This cap closes the rear of a thruster's motor barrel and lets its cable out dry.

- Barrel: 56 mm outside. From its end face, the datum, the bore is 49.2 for 8 mm, then narrows by a 20° cone to 48.
- Three countersunk M3 screws come radially through the barrel at 5 mm, 120° apart.
- Cable: 6 mm jacket, leaving along the axis. Water must not creep in along it, and a tug must not reach the cores.
- The motor's plug, 16 x 10, ends 8 mm inside the barrel's mouth. The cores need slack round it, so that it can be unplugged with the cap drawn back.
- Outside pressure 0.3 MPa; air inside.
- The cap comes off for service, and its seal must survive passing the screw holes.

Eight a year, for pools and harbours.

I seal the cable by potting it in polyurethane, and that decides the material: the resin grips PVC, while it hardly holds on acetal. The cap is turned from rod, spigot first.

A well 16 across and 14 deep takes the resin round the jacket, above a 7.2 mm exit hole. It seals the cable and takes the tug. In front of the well the spigot is hollow, 26 across and 16 deep, so the motor's plug reaches into it with the cores' slack round it.

The spigot has two diameters. The first 7.8 mm fills the barrel's wide entry and holds the three M3 threads, 8 deep. The O-ring sits beyond them on the smaller diameter, so on its way in it passes the screw holes without touching them, and is squeezed only by the cone. Pressure pushes the cap home with about 540 N, so the screws only keep it in place. The outer edge is rounded.

The model, in CadQuery:

```python
"""Cable cap."""

import cadquery as cq

PITCH = {3: 0.5}
GLAND = {2: (1.6, 2.7, 0.6)}  # O-ring cord: depth under the bore, width of the groove, rise of the lead-in
ENTRY, ENTRY_L = GLAND[2][2], 8  # where screws cross a bore it is this much wider, so that the O-ring passes their holes untouched
FIT = 0.08
BARREL_R = 28
REAR_BORE_R = 24
PLUG_SPIGOT, PLUG_SCREW, PLUG_SEAL, PLUG_ANGLES = 16, 5, 10.5, (30, 150, 270)
CABLE_CAP_H = 18
CABLE_BORE = 7.2
POTTING_R, POTTING_H, CAP_ROOM_R = 8, 14, 13  # the jacket ends in the potting; the cores' slack lies round the motor's plug, in the hollow cap


def tapped(plane, origin, m, depth):
    """A blind thread, with three pitches of its core hole beyond it."""
    thread = cq.Workplane(plane, origin=origin).circle(m / 2).extrude(-depth)
    core = cq.Workplane(plane, origin=origin).circle((m - PITCH[m]) / 2).extrude(-(depth + 3 * PITCH[m]))
    return thread.union(core)


def groove(bore_r, z, cord):
    """The corners of an O-ring groove, from z upward, on a spigot that goes into that bore."""
    root, width = bore_r - GLAND[cord][0], GLAND[cord][1]
    return [(bore_r - FIT, z), (root, z), (root, z + width), (bore_r - FIT, z + width)]


def stepped_spigot(bore_r):
    """The corners of a cap's spigot, from its shoulder up, for a bore with a wider entry where the screws cross it."""
    entry, seat, step = bore_r + ENTRY - FIT, bore_r - FIT, ENTRY_L - 0.2
    return [
        (entry, 0), (entry, step - 0.3), (entry - 0.3, step), (seat, step),
        *groove(bore_r, PLUG_SEAL, 2),
        (seat, PLUG_SPIGOT - 0.8), (seat - 0.8, PLUG_SPIGOT),
    ]


bore = CABLE_BORE / 2
cap = (
    cq.Workplane("XZ")
    .polyline([
        (bore, -CABLE_CAP_H + 0.5), (bore + 0.5, -CABLE_CAP_H), (10, -CABLE_CAP_H),
        (BARREL_R, -12), (BARREL_R, -0.5), (BARREL_R - 0.5, 0),
        *stepped_spigot(REAR_BORE_R),
        (CAP_ROOM_R + 1, PLUG_SPIGOT), (CAP_ROOM_R, PLUG_SPIGOT - 1), (CAP_ROOM_R, 0),
        (POTTING_R, 0), (POTTING_R, -POTTING_H), (bore, -POTTING_H),
    ])
    .close()
    .revolve(360, (0, 0), (0, 1))
    .edges(cq.selectors.NearestToPointSelector((0, 0, -12)))
    .fillet(9)
)

screw_hole = tapped("YZ", (REAR_BORE_R + ENTRY, 0, PLUG_SCREW), 3, 8)
for angle in PLUG_ANGLES:
    cap = cap.cut(screw_hole.rotate((0, 0, 0), (0, 0, 1), angle))

result = cap
```
